A mobile glass table floats its sheets on air from a 30 kg side-channel blower. This part carries the blower between two parallel chassis beams.

- The beams are 80 mm high, and their facing sides are 650 mm apart. Measure across from the first beam's face.
- The blower has four feet for M8 bolts: rows at 245 and 475 mm across, and at 190 and 330 mm ahead of a cross duct that lies on the beams.
- The blower's outlet is 40 mm above its feet and must be level with the duct's axis, 30 mm above the beam tops.
- Nuts must be reachable from below.
- The part must stay clear of the duct's front face.
- Indoor use, with glass dust. 120 a year.

The outlet height fixes the seat: 40 mm below a duct axis that is 30 above the beams puts the top face 10 mm under the beam tops. A flat plate welded between the two beam faces does this without brackets, so I laser-cut it from S235, 650 mm across and 370 along the beams. Its rear edge stops 15 mm short of the duct.

It is 5 mm thick. The blower's 294 N, shared between the two rows of feet, bends it with 32 N m at most if the edges are taken as hinged. Beside the bolt holes, over 352 x 5 mm, that is 22 MPa, and the sag stays under 2 mm; the welded edges reduce both. Four plain 9 mm holes pass the M8 bolts, with nuts from below. There are no folds, because the beams already hold two of the edges.

CAD program (build123d, mm):

```python
"""Blower tray, about its own middle, top face up.

x runs toward the duct, whose front face is at x = 200, and y runs across from the first beam, whose face is at y = -325.
BLOWER_AT, TRAY_X and TRAY_Y count x from the table's front edge and y from the middle of the first beam.
"""

from build123d import *

BEAM = (80, 80, 8)
BEAM_Y = 730
TRAY_X = 1500
TRAY_LENGTH = 370
TRAY = 5
TRAY_WIDTH, TRAY_Y = BEAM_Y - BEAM[0], BEAM_Y / 2
BLOWER_AT = (1440, 400)
BLOWER_FEET = (140, 230)
Z = Vector(0, 0, 1)


def corners(a, b):
    return [(i * a / 2, j * b / 2) for i in (-1, 1) for j in (-1, 1)]


def plate(w, h, t, r=0):
    """A flat plate about the origin."""
    with BuildSketch() as outline:
        RectangleRounded(w, h, r) if r else Rectangle(w, h)
    extrude(outline.sketch, amount=t / 2, both=True)


def holes(d, points, along=Z, depth=None):
    """Holes right through, or to a depth from the face that their points lie on."""
    with Locations(*[Plane(Vector(*p), z_dir=along) for p in points]):
        Hole(d / 2, depth)


def feet(at, pitch):
    return [(at[0] + x, at[1] + y) for x, y in corners(*pitch)]


y = TRAY_Y
bolts = feet(BLOWER_AT, BLOWER_FEET)

with BuildPart() as p:
    plate(TRAY_LENGTH, TRAY_WIDTH, TRAY)
    holes(9, [(a - TRAY_X, b - y) for a, b in bolts])

result = p.part
```
